The steered front wheel of a ride-on scrubber runs between two fork legs. This part ties the legs to the pivot pin above them and to the gear that turns them.

Datum: the pivot axis, and the underside of the steering gear.
- Pivot pin: spigot 29.8 mm, under a 44.9 mm shoulder that rests at the datum level.
- Gear: 9 mm holes at x ±28, y ±48, with screws from above.
- Legs: steel plates 130 mm long in y, inner faces at x ±52, outer at ±60. Their tops are cut to suit this part.
- Tyre: its top comes to 14 mm below the datum. The floor is 230 mm below.
- Loads: 2.4 kN on the wheel, 0.72 kN sideways at the floor, 80 N m of steering torque.
- Wet and gritty.
- 500 a year.

Only 14 mm lie between gear and tyre, so the crown has to be a flat plate. I take 8 mm S235, laser cut, which leaves 6 mm over the tyre.

In a hard turn the side force loads one leg with 720 × 226 / 112 = 1.45 kN, on top of its 1.2 kN share of the weight. From the leg to the pin's edge is 41 mm, so the plate sees 2,650 × 41 / 1,387 mm³ = 78 MPa as a mean over its full length.

The bending gathers at the 30 mm pin, though. The side force's 720 × 226 = 162,700 N mm peaks at its edge at about 3 × 162,700 / (π × 15 × 8²) = 162 MPa, and the weight adds at least 1,200 × 41 / 1,387 = 35 MPa. That makes about 200 MPa, and S235 yields at 235: the plate bears a hard turn, but with little in hand. The pin's weld lies at this peak, and its life under repeated hard turns is still to be tested.

The plate is 112 mm wide and 130 long. That covers half of each leg's thickness and leaves a 4 mm ledge outside for the fillet weld. The 30 mm hole takes the pin's spigot, which is welded in.

Four M8 threads at ±28, ±48 hold the gear. At 80 N m each carries only 360 N, and tapping the plate avoids nuts above the tyre. The threads follow on a drill jig.

The part in OpenSCAD (millimetres):

```openscad
// Fork crown. The origin is on the pivot axis at the floor, z up; the brief's datum, the gear's underside, is at z = 230.

$fn = 96;

eps = 0.01;
SIDES = [-1, 1];

FORK_HALF = 60;
FORK_T = 8;
FORK_TOP = 230;
FORK_LEG = 65;
GEAR_BOLTS = grid(56, 96);

function grid(x, y) = [for (i = SIDES, j = SIDES) [i * x / 2, j * y / 2]];

// Holes in the plate that is being drawn.
module holes(points, diameter) {
    for (p = points)
        translate([p[0], p[1], -eps])
            cylinder(d = diameter, h = FORK_T + 2 * eps);
}

module crown() {
    translate([0, 0, FORK_TOP - FORK_T])
        difference() {
            linear_extrude(FORK_T)
                offset(r = 2) offset(delta = -2)
                    square([2 * FORK_HALF - FORK_T, 2 * FORK_LEG], center = true);
            holes([[0, 0]], 30);
            holes(GEAR_BOLTS, 8);
        }
}

crown();
```
